This is the last intermediate gear in the gearbox of a small toy wheel drive. It turns freely on a fixed 1.5 mm steel pin and passes torque from a fast pinion to the output gear.

Heights are from the thrust face under it, along the pin:
- Output gear: 36 teeth, module 0.5, profile shift −0.3, PA6, axis 11.45 mm away, teeth from −0.25 to 5.35 mm.
- Driving pinion: 10 teeth, module 0.4, shift +0.3, PA6, axis 8.35 mm away, teeth from 5.65 to 7.95 mm.
- Another gear turns on the same pin from 7.7 mm up.
- Reduction wanted: 3.2 in, 3.6 out.
- Torque: an overload clutch limits it to 0.08 N·m here; a stalled motor gives about half.
- Greased for life, closed case, quiet running.
- 20,000 a year.

The ratios fix the teeth: 32 of module 0.4 to be driven, and 10 of module 0.5 to drive the output. I mould both as one piece, so no joint has to carry the torque. Acetal runs against PA6 on both sides, which wears less than like on like.

Ten teeth would be badly undercut, so the pinion has a +0.3 profile shift and the wheel −0.3 to suit its mate. The pinion is 5.6 mm long and overlaps the output gear by 5.3 mm. The 2 mm wheel above it passes 0.3 mm over the output gear's teeth. The whole is 7.6 mm long in 7.7 mm of room.

At the clutch's limit the pinion tooth carries 0.08 N·m / 2.5 mm = 32 N. With a form factor of about 0.27 that is some 45 MPa, acceptable for a rare overload.

The 1.6 mm bore leaves 0.1 mm of play on the pin. A ring sunk 0.4 mm into the upper face hides the gate, so its stub can't rub on the next gear.

The part in CadQuery (millimetres):

```python
"""Third gear, at its height in the case: the thrust face under it lies at z = 11.05."""

import math
import cadquery as cq

FULL_DRAFT = 1.2
CASE_WIDE = 23.9
FINE, COARSE, PINION, SHIFT = 0.4, 0.5, 10, 0.3  # modules, teeth of every pinion, their profile shift
THIRD = 32
PINION_BACKLASH, WHEEL_BACKLASH = 0.02, 0.09
BORE_PLAY = 0.1
LAYER_3 = (16.7, 18.7)
THIRD_FOOT = 11.1
WEB_FROM, WEB_TO, WEB_SUNK = 1.9, 5.2, 0.4  # the sunk web of a compound gear, which hides its gate
GEAR_PIN_D = 1.5


def polar(radius, degrees):
    return (radius * math.cos(math.radians(degrees)), radius * math.sin(math.radians(degrees)))


def teeth(height, module, count, shift=0.0, tip=None, backlash=0.05, depth=1.3):
    """Outline of a 20 degree involute gear with a tooth on +x; under the base circle the flanks are radial."""
    pressure = math.radians(20)
    pitch, base = module * count / 2, module * count / 2 * math.cos(pressure)
    tip, root = tip or pitch + module * (1 + shift), pitch - module * (depth - shift)
    involute = lambda angle: math.tan(angle) - angle
    thickness = module * (math.pi / 2 + 2 * shift * math.tan(pressure)) - backlash
    half = lambda r: math.degrees(thickness / (2 * pitch) + involute(pressure) - involute(math.acos(min(base / r, 1))))
    middle = (base + tip) / 2
    outline = cq.Workplane("XY", origin=(0, 0, height)).moveTo(*polar(root, -half(base)))
    for k in range(count):
        turn = k * 360 / count
        outline = (
            outline.lineTo(*polar(base, turn - half(base)))
            .threePointArc(polar(middle, turn - half(middle)), polar(tip, turn - half(tip)))
            .lineTo(*polar(tip, turn + half(tip)))
            .threePointArc(polar(middle, turn + half(middle)), polar(base, turn + half(base)))
            .lineTo(*polar(root, turn + half(base)))
        )
        if k < count - 1:
            outline = outline.lineTo(*polar(root, turn + 360 / count - half(base)))
    return outline.close()


def sunk_web(top, inside=WEB_FROM, outside=WEB_TO, deep=WEB_SUNK):
    """The ring that is sunk into a gear's upper face."""
    draft = deep * math.tan(math.radians(FULL_DRAFT))
    return (
        cq.Workplane("XZ")
        .polyline([(inside, top), (outside, top), (outside - draft, top - deep), (inside + draft, top - deep)])
        .close()
        .revolve(360, (0, 0), (0, 1))
    )


wheel = THIRD
wheel_layer = LAYER_3
module = COARSE
pinion_from = THIRD_FOOT

gear = teeth(wheel_layer[0], FINE, wheel, -SHIFT, backlash=WHEEL_BACKLASH).extrude(wheel_layer[1] - wheel_layer[0])
gear = gear.union(
    teeth(pinion_from, module, PINION, SHIFT, backlash=PINION_BACKLASH).extrude(wheel_layer[0] - pinion_from)
)
gear = gear.cut(sunk_web(wheel_layer[1]))
gear = gear.cut(cq.Workplane("XY").circle((GEAR_PIN_D + BORE_PLAY) / 2).extrude(CASE_WIDE))

result = gear
```
